The low-pass filter of a 750 W, 13.56 MHz generator has three equal inductors in a row on a circuit board: 900 a year.

- About 0.65 µH each, within a tenth; trimmed on the bench after soldering.
- 3.9 A rms or more, continuous, in slowly moving warm air. Losses must be small.
- Two plated holes, 2.2 mm wide. From the inductor's middle on the board's top face they lie at x 11, y 9.75 and x −11, y −9.75.
- The board is 1.6 mm thick. Below each hole is an earthed metal pocket, 4 mm deep; keep at least 2 mm from its floor.
- Inductors stand 34 mm apart, and the middle one is turned by 90°.
- A metal roof lies 35 mm above the board.
- It must stand by itself, without a former.

An air coil has no core to heat up or saturate, and thick wire makes it stand alone. I wind 2 mm copper wire on a mandrel and silver plate it, because the current flows only in the surface.

With 6.5 turns at 11 mm radius and 3 mm pitch the coil is 19.5 mm long. Wheeler's formula gives 0.0394 × 11² × 6.5²/(9 × 11 + 10 × 19.5) = 0.69 µH. The 1 mm gaps between turns let the bench squeeze or stretch it to value.

The half turn matters: it brings the two ends out on opposite sides, level with the axis, so both legs drop straight into their holes.

The axis lies 15 mm up. The turns clear the board by 3 mm and the roof by 8 mm. The legs pass 1.4 mm through the board, enough for solder, and end 2.6 mm above the pocket's floor.

CAD program (build123d, mm):

```python
"""Filter coil."""

from build123d import *

COIL_WIRE, COIL_R, COIL_PITCH, COIL_TURNS, COIL_AXIS, LEG_DEPTH = 2, 11, 3, 6.5, 15, 3  # 650 nH
COIL_LEGS = [(s * COIL_R, s * COIL_PITCH * COIL_TURNS / 2) for s in (1, -1)]
X = Vector(1, 0, 0)
Y = Vector(0, 1, 0)
ORIGIN = [(0, 0)]
STANDING = (Align.CENTER, Align.CENTER, Align.MIN)


def bosses(d, span, points=ORIGIN, plane=Plane.XY, mode=Mode.ADD):
    """Cylinders between two heights over a plane."""
    with Locations(plane.offset(min(span))), Locations(*points):
        Cylinder(d / 2, max(span) - min(span), align=STANDING, mode=mode)


(x, y), _ = COIL_LEGS
with BuildPart() as coil:
    with BuildLine():
        turns = Helix(COIL_PITCH, COIL_PITCH * COIL_TURNS, COIL_R, mode=Mode.PRIVATE)
        path = Plane((0, -y, COIL_AXIS), x_dir=-X, z_dir=Y) * turns
        add(path)
    with BuildSketch(Plane((-x, -y, COIL_AXIS))):
        Circle(COIL_WIRE / 2)
    sweep(is_frenet=True)
    bosses(COIL_WIRE, (-LEG_DEPTH, COIL_AXIS), COIL_LEGS)

result = coil.part
```
